A circuit breaker is held closed by a toggle that rests just past dead centre. Something on the camshaft has to stop it there.

- Camshaft: 19.95 mm in diameter. It turns once per operation.
- Two link plates run on the shaft with 18 mm between them. The stop lies in this gap and must not pinch them.
- The toggle's lower link is 6 mm thick and lies in the middle of the gap. Its pivot is 54 mm in front of the shaft's axis, at the same height. Its edge lies 9 mm below its centre line.
- Dead centre is at 28° above horizontal. The link must come to rest at 25.2°.
- At rest the toggle carries about 950 N, which presses the link on the stop with 950 x sin 6° x 68 / 49 = 140 N. It also strikes the stop at each closing.
- 10,000 operations without greasing; 4,000 a year.

The shaft already runs through the right place, so a plain sleeve on it makes the stop, with no bracket or adjustment.

Its outside diameter sets the toggle's angle. At 25.2° the link's centre line passes 54 x sin 25.2° = 23 mm from the shaft's axis. Less the 9 mm to its edge, that leaves a radius of 14 mm, so the sleeve is 28 mm across. Each millimetre more in diameter would take about 0.6° from the 2.8° past dead centre, so this size matters most.

The bore is 20 mm, which leaves 0.05 mm on the shaft. The sleeve can creep round, and the link does not always strike the same spot. Its wall is 4 mm thick.

A length of 17.8 mm fills the gap between the link plates but for 0.2 mm. The sleeve thus stays under the link and keeps the plates apart.

It is C45, bored and parted off drawn tube, and blackened.

The part in FreeCAD (millimetres):

```python
"""Toggle stop."""

import FreeCAD as App
import Part
from FreeCAD import Vector

SLEEVE_D = 28

bore = 20
outside = SLEEVE_D
length = 17.8

ring = Part.makeCylinder(outside / 2, length).cut(Part.makeCylinder(bore / 2, length))

result = ring
Part.show(result)
```
